A shower door roller needs a running surface of 20 mm diameter that is quiet and kind to aluminium track, which is either flat or has a rounded groove of 2.5 mm radius and 0.5 mm depth. It sits on a steel ring 15 mm in diameter that reaches from 1.75 mm in front of the wheel's running plane to 2.75 mm behind it; the ring has a knurled band, 16 mm in diameter from 0.75 mm in front to 1.75 mm behind, with 45° flanks down to the ring. Each of the 200,000 wheels a year carries 125 N, standing or rolling, plus 25 N sideways, in warm water and soap, and may be no more than 5 mm wide.

Polyamide 6 is hard enough to roll easily, yet spares the aluminium. It is injection moulded straight round the ring, so it shrinks tight and locks into the knurl and over the band's flanks without glue or a second operation.

The tread is 3.5 mm wide, and its crown rises from 18.3 mm at the sides to 20 mm in the middle. That is a radius of (1.75² + 0.85²)/(2 × 0.85) = 2.2 mm, which beds into the 2.5 mm groove and forgives some tilt. On flat track the contact is small, and I expect the damp plastic to take a slight set under a standing door.

Behind the tread the tyre tapers to 17 mm, level with the ring's back. The mould parts at the crown, the largest diameter, so both halves draw without slides. The plastic is 2 mm thick over the band under the crown.

The part in CadQuery (millimetres):

```python
"""Tyre."""

import cadquery as cq

TYRE_D = 20
WIDTH = 3.5  # of the tread
SIDE_D = 18.3  # where the flat side meets the crown
BACK_D = 17  # flat back, level with the ring
RING_D = 15
RING_W = 4.5  # reaches past the tread at the back
BAND_D = 16  # band that keys the tyre, knurled on the lathe and drawn plain
BAND_W = 3.5  # at its foot
FACE = WIDTH / 2
RING_BACK = FACE - RING_W
BAND_H = (BAND_D - RING_D) / 2
BAND_Z = FACE - RING_W / 2  # middle of the band

result = (
    cq.Workplane("XZ")
    .moveTo(SIDE_D / 2, FACE)
    .lineTo(RING_D / 2, FACE)
    .lineTo(RING_D / 2, BAND_Z + BAND_W / 2)
    .lineTo(BAND_D / 2, BAND_Z + BAND_W / 2 - BAND_H)
    .lineTo(BAND_D / 2, BAND_Z - BAND_W / 2 + BAND_H)
    .lineTo(RING_D / 2, BAND_Z - BAND_W / 2)
    .lineTo(RING_D / 2, RING_BACK)
    .lineTo(BACK_D / 2, RING_BACK)
    .lineTo(SIDE_D / 2, -FACE)
    .threePointArc((TYRE_D / 2, 0), (SIDE_D / 2, FACE))
    .close()
    .revolve(360, (0, 0, 0), (0, 1, 0))
)
```
